Hold a 0.7 kg motor, shaft down, beside a milling spindle, and let the belt between them be tightened.

Datum: the motor's axis at its mounting face; x to the right, y to the rear, z up. The motor stands above with a flange 66 mm square, a 25 mm pilot 1.6 mm deep and four M4 holes on a 53 mm square. The spindle's axis is at x = 38, y = 8. The motor must shift 2 mm either way along x.

The supporting slide has a vertical face at y = 37, with M4 threads at x = -11, z = -14 and -39. A block stands out from that face right of x = 14 and below z = -30. Under the motor runs a pulley of 47 mm diameter, with its top at z = -6. The slide moves up and down, and the belt's drive pull is about 7 N. The shop makes 1,000 a year and buys no dies.

A shelf for the motor and a leg for the slide make an angle, so one laser-cut sheet with one bend is enough. I choose 2 mm stainless: at equal thickness it is nearly three times as stiff as aluminium, and it needs no paint.

The shelf is 70 mm wide, which is the 66 mm flange plus its 4 mm of shift. The pilot's hole and the four screw holes are slots along x with that same 4 mm. The shelf's underside is at z = -2, 4 mm above the pulley.

The leg goes down 50 mm to take both M4 screws. Right of x = 13 it ends at z = -26, which clears the block by 1 mm at the side and 4 mm above. The motor's weight, 7 N at 37 mm, bends the 70 x 2 mm section with only about 6 MPa, so stiffness, not strength, settles the sheet.

CAD program (build123d, mm):

```python
"""Motor bracket."""

from typing import NamedTuple
from build123d import *

FRONT = (0, -1, 0)
BOTH = (-1, 1)
PITCH = {3: 0.5, 4: 0.7, 5: 0.8, 6: 1.0}
CLEARANCE = {3: 3.4, 4: 4.5, 5: 5.3, 6: 6.6}
COUNTERBORE = {3: 6.5, 4: 8, 5: 10, 6: 11}
COUNTERSINK = 2.24  # ISO 10642 head, in diameters
DRILL_POINT = 0.3  # length of a 118 degree point, in diameters
LEAD_IN = 0.5


class Holes(NamedTuple):
    """Like holes in one face. kind: drill, clear, cbore, csk, tap, ream, recess (flat floor) or seat (bored, with a lead-in)."""

    kind: str
    size: float
    out: tuple
    points: list
    depth: float
    blind: bool = False

    @property
    def drill(self):
        if self.kind in ("clear", "cbore", "csk"):
            return CLEARANCE[self.size]
        if self.kind in ("tap", "ream"):
            return round(self.size - (PITCH[self.size] if self.kind == "tap" else 0.1), 1)
        return round(self.size, 2)

    @property
    def drill_depth(self):
        spare = 3 * PITCH[self.size] if self.kind == "tap" else 1 if self.kind == "ream" else 0
        return self.depth + spare * self.blind

    @property
    def sink(self):
        return self.size + 0.5 if self.kind == "cbore" else 0

    def seats(self, place, lift=0):
        """Where the screws' heads bear, with the piece at place."""
        return [place * Plane(p, z_dir=self.out).location * Pos(0, 0, lift - self.sink) for p in self.points]


SHEET_T = 2
SHEET_R = 2
SLIDE_T = 12
BRACKET_SCREWS = [(-44, -8), (-44, 17)]
MOTOR_X, MOTOR_Y, MOTOR_Z = -33, -49, 31  # the brief's datum, from a point on the slide's back face; BRACKET_SCREWS counts from that point too
MOTOR_HOLES = 53
MOTOR_PILOT = 25
MOTOR_POINTS = [(a * MOTOR_HOLES / 2, b * MOTOR_HOLES / 2) for a in BOTH for b in BOTH]
BRACKET_LEFT, BRACKET_RIGHT, BRACKET_FRONT, BRACKET_R = -35, 35, -34, 4
BRACKET_BACK = -SLIDE_T - MOTOR_Y
BRACKET_DROP, BRACKET_STEP = 50, (13, 26)  # the leg's length; where it steps round the spindle block
TENSION = 4  # the slots' travel, which sets the belt


def outline(corners):
    """A sketch through corners (x, y) or (x, y, radius)."""
    with BuildSketch() as shape:
        Polygon(*[c[:2] for c in corners], align=None)
        for x, y, *radius in corners:
            if radius and radius[0]:
                fillet(shape.vertices().sort_by_distance((x, y, 0))[0], radius[0])
    return shape.sketch


def prism(corners, plane, amount, mode=Mode.ADD):
    extrude(plane * outline(corners), amount=amount, dir=plane.z_dir, mode=mode)


def turned(profile, mode=Mode.ADD):
    """Revolves corners (radius, z) about Z."""
    revolve(Plane.XZ * outline(profile), Axis.Z, mode=mode)


def brick(low, high, mode=Mode.ADD):
    with Locations(tuple((a + b) / 2 for a, b in zip(low, high))):
        Box(*(abs(b - a) for a, b in zip(low, high)), mode=mode)


def hole_section(holes):
    """Corners (radius, z) of one hole, its mouth at z = 0."""
    r, full, size = holes.drill / 2, holes.drill_depth, holes.size
    mouth = [(r, 0)]
    if holes.kind in ("tap", "ream"):
        mouth, r = ([(size / 2, 0), (size / 2, -holes.depth), (r, -holes.depth)], r) if holes.blind else ([(size / 2, 0)], size / 2)
    elif holes.kind == "cbore":
        mouth = [(COUNTERBORE[size] / 2, 0), (COUNTERBORE[size] / 2, -holes.sink), (r, -holes.sink)]
    elif holes.kind == "csk":
        mouth = [(COUNTERSINK * size / 2, 0), (r, r - COUNTERSINK * size / 2)]
    elif holes.kind == "seat":
        mouth = [(r + LEAD_IN, 0), (r, -LEAD_IN)]
    floor = [(r, LEAD_IN - full), (r + LEAD_IN, -full)] if holes.kind == "seat" and not holes.blind else [(r, -full)]
    point = DRILL_POINT * holes.drill if holes.blind and holes.kind not in ("seat", "recess") else 0
    return [(0, 0), *mouth, *floor, (0, -full - point)]


def drill(*groups):
    for holes in groups:
        with BuildPart() as tool:
            turned(hole_section(holes))
        with Locations(*[Plane(p, z_dir=holes.out) for p in holes.points]):
            add(tool.part, mode=Mode.SUBTRACT)


inner = BRACKET_BACK - SHEET_T
with BuildPart() as part:
    prism([(BRACKET_FRONT, -SHEET_T), (inner, -SHEET_T, SHEET_R), (inner, -BRACKET_DROP), (BRACKET_BACK, -BRACKET_DROP), (BRACKET_BACK, 0, SHEET_R + SHEET_T), (BRACKET_FRONT, 0)],
          Plane.YZ.offset(BRACKET_LEFT), BRACKET_RIGHT - BRACKET_LEFT)
    fillet(part.edges().filter_by(Axis.Z).group_by(Axis.Y)[0], BRACKET_R)
    brick((BRACKET_STEP[0], inner, -BRACKET_DROP), (BRACKET_RIGHT, BRACKET_BACK, -BRACKET_STEP[1]), Mode.SUBTRACT)
    with BuildSketch():
        SlotCenterToCenter(TENSION, MOTOR_PILOT + 0.5)
        with Locations(*MOTOR_POINTS):
            SlotCenterToCenter(TENSION, CLEARANCE[4])
    extrude(amount=-SHEET_T, mode=Mode.SUBTRACT)
    drill(Holes("clear", 4, FRONT, [(x - MOTOR_X, inner, z - MOTOR_Z) for x, z in BRACKET_SCREWS], SHEET_T))

result = part.part
```
